This piece holds the samples in a disposable 96-well plate: 12 × 8 wells at 9 mm pitch, centred, 1,000 µL each, liquid 5 mm below the brim. We need 1,000,000 a year.

Datum: plate centre, underside.
- Nests take a foot 127.76 × 85.48 mm, 6.10 mm high.
- Lids fit tops of 122.5–124.5 × 80.5–82.3 mm.
- A white marking frame fuses on at z = 42.3–43.8 mm, 109.6 × 73.6 mm inside, 121.3 × 79.3 mm outside. Its leg, 1.1 mm thick, runs down a 6.5 mm, 45° bevel at the +x, −y corner from z = 6.1 mm.
- Plates stack, standing on that frame; well bottoms must clear the mouths below.

In a centrifuge, plate and water press on a flat carrier with 12 kN at 6,000 × g. Expect −86 to 100 °C, ethanol, DMSO, and empty autoclaving at 121 °C. Film is heat-sealed over the mouths, or a sealing mat's plugs are pressed into them.

Solvents, autoclave and volume point to injection-moulded natural polypropylene, drawn in one straight pull.

Round tubes carry the spin pressure as hoop tension. Rims 8.5 mm outside leave 0.5 mm between neighbours; 0.8 mm walls give a 6.9 mm bore. At 41.8 mm deep it holds about 1,225 µL. The rims reach 44.1 mm, 0.3 mm above the frame, so film meets them first.

The tubes hang from a 1 mm deck. Webs fill the narrow gaps between them, where mould steel would be only 0.56 mm thick. Skirt and flange are 1.8 mm, since the step between them bends under the 12 kN. Flat well ends 1.3 mm above the base settle on the carrier and share that load.

Twelve ribs brace the flange. Their feet, 0.7 mm up, stand on the frame below and keep the wells 0.3 mm clear of the rims there. The skirt's inner face steps in behind the bevel, so the leg's recess doesn't thin the wall.

CAD program (CadQuery, mm):

```python
"""Body."""

from functools import cache
from math import radians, sqrt, tan
import cadquery as cq

LENGTH, WIDTH, FLANGE_H, CORNER_R = 127.76, 85.48, 6.1, 2.2
HEIGHT = 44.1  # to the sealing rims
RIM_PROUD = 0.3  # over the border
SKIRT_L, SKIRT_W, SKIRT_TOP = 124.2, 82.2, HEIGHT - RIM_PROUD
BEVEL = 6.5  # orientation corner beside well H12
EDGE_R = 0.4
WALL, INNER_R = 1.8, 1  # of skirt, ledge and flange alike
FOOT_WALL = 1.5  # below the rib feet, so that the flange takes the top of any SBS plate
DRAFT, FINE_DRAFT = 1, 0.5  # fine on flange, webs and ribs
COLUMNS, ROWS, PITCH = 12, 8, 9
BORE, WELL_WALL = 6.9, 0.8  # the wall below the rim
SHOULDER_Z = 5.5  # where the rounded cone begins
WELL_BOTTOM, LAND_D, WELL_FLOOR = 1.3, 2.6, 1
LEAD_IN, LEAD_IN_DEPTH = 0.15, 0.5  # eases a mat's plugs in and leaves the rim its sealing face
DECK_MARGIN, DECK_R, DECK_EDGE, DECK_TOP = 5.3, 2, 0.6, 43.3
DECK_UNDER = 42.3
WEB_T, WEB_BOTTOM = 0.6, 15.5  # at the lower edge
OUTER_WEB_T = 1  # from the outer wells to the skirt
ARCH_W, ROW_ARCH_Z, COLUMN_ARCH_Z = 1.8, 16.5, 30
RIB_T, RIB_PITCH, RIBS_LONG, RIBS_SHORT = 1, 3 * PITCH, 4, 2  # thickness at the foot
RIB_FOOT_Z, RIB_HEEL_Z = 0.7, 6.5
RIB_TOE_L, RIB_TOE_T = 0.9, 1.4  # broader where it bears on the flange
RIB_SOLE_Z = 1.1  # passes over bare rims, and stands on a sealing mat before the wells do
SKIRT_EDGE, LEG_WRAP = 0.8, 1.1
LEG_T = 1.1
FIELD_L, FIELD_W = (COLUMNS - 1) * PITCH, (ROWS - 1) * PITCH
DECK_L, DECK_W = FIELD_L + 2 * DECK_MARGIN, FIELD_W + 2 * DECK_MARGIN


def lean(height, angle=DRAFT):
    return height * tan(radians(angle))


def rounded_rect(length, width, radius):
    return cq.Sketch().rect(length, width).vertices().fillet(radius)


def skirt_outline(z, inset=0, bevel_inset=0):
    """The skirt's outline at height z, set in by inset, and at the bevel by bevel_inset more."""
    inset += lean(z - FLANGE_H)
    x, y = SKIRT_L / 2 - inset, SKIRT_W / 2 - inset
    cut = BEVEL - inset * (2 - sqrt(2)) + bevel_inset * sqrt(2)
    points = [(-x, -y, 0), (x - cut, -y, 0), (x, cut - y, 0), (x, y, 0), (-x, y, 0)]
    outline = cq.Sketch().face(cq.Wire.makePolygon(points, close=True))
    return outline.vertices().fillet(max(CORNER_R - inset, INNER_R))


@cache
def housing(inset=0):
    """Flange and skirt as one solid; with an inset, the room inside them."""
    ledge, top = FLANGE_H - inset, DECK_UNDER if inset else SKIRT_TOP
    skirt = (
        cq.Workplane(origin=(0, 0, ledge))
        .placeSketch(skirt_outline(ledge, inset, LEG_T if inset else 0))
        .extrude(top - ledge, taper=DRAFT)
    )
    solid = (
        cq.Workplane()
        .placeSketch(rounded_rect(LENGTH - 2 * inset, WIDTH - 2 * inset, max(CORNER_R - inset, INNER_R)))
        .extrude(ledge, taper=FINE_DRAFT)
        .union(skirt)
    )
    step = solid.faces("|Z").faces(">Z[-2]")
    if inset:
        edges = step.edges().vals()
    else:
        edges = step.val().outerWire().Edges() + solid.faces(">Z").edges().vals()
    solid = solid.newObject(edges).fillet(EDGE_R)
    if inset > FOOT_WALL:
        foot = (
            cq.Workplane()
            .placeSketch(rounded_rect(LENGTH - 2 * FOOT_WALL, WIDTH - 2 * FOOT_WALL, CORNER_R - FOOT_WALL))
            .extrude(RIB_FOOT_Z, taper=FINE_DRAFT)
        )
        solid = solid.union(foot)
    return solid


def well(inset=0):
    """One well as a solid; with its wall as inset, the bore and its lead-in."""
    top, tip = BORE / 2 + WELL_WALL - inset, WELL_BOTTOM + (WELL_FLOOR if inset else 0)
    r, blend = top - lean(HEIGHT - SHOULDER_Z), (SHOULDER_Z - tip) / 2
    knee = (r - lean(blend, 2 * DRAFT), SHOULDER_Z - blend)
    # Rounded cone, blending into the wall
    if inset:
        profile = (
            cq.Workplane("XZ")
            .bezier([(0, tip), (r / 3, tip), knee, (r, SHOULDER_Z)])
            .lineTo(top - lean(LEAD_IN_DEPTH), HEIGHT - LEAD_IN_DEPTH)
            .lineTo(top + LEAD_IN, HEIGHT)
            .lineTo(0, HEIGHT)
            .close()
        )
    else:
        profile = (
            cq.Workplane("XZ")
            .bezier([(LAND_D / 2, tip), knee, (r, SHOULDER_Z)])
            .lineTo(top, HEIGHT)
            .lineTo(0, HEIGHT)
            .lineTo(0, tip)
            .close()
        )
    return profile.revolve(360, (0, 0, 0), (0, 1, 0))


def blade(length, thickness, bottom):
    """A wall along x that hangs from the underside of the deck and tapers to this thickness."""
    root = thickness + 2 * lean(DECK_UNDER - bottom, FINE_DRAFT)
    return (
        cq.Workplane("YZ")
        .polyline([(-root / 2, DECK_UNDER), (-thickness / 2, bottom), (thickness / 2, bottom), (root / 2, DECK_UNDER)])
        .close()
        .extrude(length / 2, both=True)
    )


def web(span, wells, arch_z):
    """The web along x through a line of wells, arched between them and thicker at both ends."""
    field = (wells - 1) * PITCH
    outer = blade((span - field) / 2, OUTER_WEB_T, WEB_BOTTOM)
    arches = (
        cq.Workplane("XZ", origin=(0, 0, WEB_BOTTOM))
        .rarray(PITCH, 1, wells - 1, 1)
        .slot2D(2 * (arch_z - WEB_BOTTOM), ARCH_W, 90)
        .extrude(WEB_T, both=True)
    )
    return (
        blade(field, WEB_T, WEB_BOTTOM)
        .union(outer.translate(((span + field) / 4, 0, 0)))
        .union(outer.translate((-(span + field) / 4, 0, 0)))
        .cut(arches)
    )


def rib_pair(span, field):
    """Two opposite stacking ribs along x, each from an outer well to the flange."""
    mouth, deck, end = (field + BORE) / 2, field / 2 + DECK_MARGIN, span / 2
    heel, foot = mouth - WELL_WALL, deck + RIB_SOLE_Z - RIB_FOOT_Z
    toes = (
        cq.Workplane(origin=(0, 0, FLANGE_H))
        .rarray(span - 2 * WALL, 1, 2, 1)
        .rect(2 * RIB_TOE_L, RIB_TOE_T)
        .extrude(-FLANGE_H, taper=FINE_DRAFT)
    )
    sides = (
        cq.Workplane("XZ")
        .polyline([
            (heel, RIB_HEEL_Z), (mouth, RIB_SOLE_Z), (deck, RIB_SOLE_Z), (foot, RIB_FOOT_Z),
            (end, RIB_FOOT_Z), (end, HEIGHT), (heel, HEIGHT),
        ])
        .close()
        .extrude(WALL, both=True)
        .mirror("YZ", union=True)
    )
    return blade(span, RIB_T, 0).union(toes).intersect(sides)


def border_room():
    """What the first shot leaves free for the second."""
    x, y = SKIRT_L / 2, -SKIRT_W / 2
    reach, land = BEVEL + LEG_WRAP, LEG_T * sqrt(2) - LEG_WRAP
    frame_h, leg_h = SKIRT_TOP - DECK_UNDER, SKIRT_TOP - FLANGE_H
    spread = lean(frame_h)
    deck = (
        cq.Workplane(origin=(0, 0, DECK_UNDER))
        .placeSketch(rounded_rect(DECK_L + 2 * spread, DECK_W + 2 * spread, DECK_R + spread))
        .extrude(frame_h, taper=DRAFT)
    )
    frame = (
        cq.Workplane(origin=(0, 0, SKIRT_TOP))
        .placeSketch(skirt_outline(SKIRT_TOP, SKIRT_EDGE))
        .extrude(-frame_h, taper=DRAFT)
        .cut(deck)
    )
    # Leg, let into the bevel and ending square on both walls
    leg = (
        cq.Workplane(origin=(0, 0, SKIRT_TOP))
        .polyline([
            (x - reach, y + land), (x - reach, y - WALL), (x + WALL, y - WALL),
            (x + WALL, y + reach), (x - land, y + reach),
        ])
        .close()
        .offset2D(lean(leg_h), "intersection")
        .extrude(-leg_h, taper=DRAFT)
    )
    return leg.intersect(housing()).union(frame)


def make_body():
    def grid(part, dx, dy, nx, ny):
        return cq.Workplane().rarray(dx, dy, nx, ny).eachpoint(part.val())

    def turned(part, angle=90):
        return part.rotate((0, 0, 0), (0, 0, 1), angle)

    # Webs and stacking ribs, ending within the skirt's wall
    body = (
        cq.Workplane()
        .union(grid(web(LENGTH, COLUMNS, ROW_ARCH_Z), 1, PITCH, 1, ROWS))
        .union(grid(turned(web(WIDTH, ROWS, COLUMN_ARCH_Z)), PITCH, 1, COLUMNS, 1))
        .union(grid(rib_pair(LENGTH, FIELD_L), 1, RIB_PITCH, 1, RIBS_SHORT))
        .union(grid(turned(rib_pair(WIDTH, FIELD_W)), RIB_PITCH, 1, RIBS_LONG, 1))
        .intersect(housing(WALL / 2))
    )
    # Flange, skirt and deck, less the room that the second shot fills
    body = body.union(housing().cut(housing(WALL)).cut(border_room()))
    recess = (
        cq.Workplane(origin=(0, 0, SKIRT_TOP))
        .placeSketch(rounded_rect(DECK_L - 2 * DECK_EDGE, DECK_W - 2 * DECK_EDGE, DECK_R - DECK_EDGE))
        .extrude(DECK_TOP - SKIRT_TOP, taper=DRAFT)
    )
    # Wells; their tops stand proud as sealing rims
    return (
        body.cut(recess)
        .union(grid(turned(well(), 60), PITCH, PITCH, COLUMNS, ROWS))
        .cut(grid(well(WELL_WALL), PITCH, PITCH, COLUMNS, ROWS))
    )


result = make_body()
```
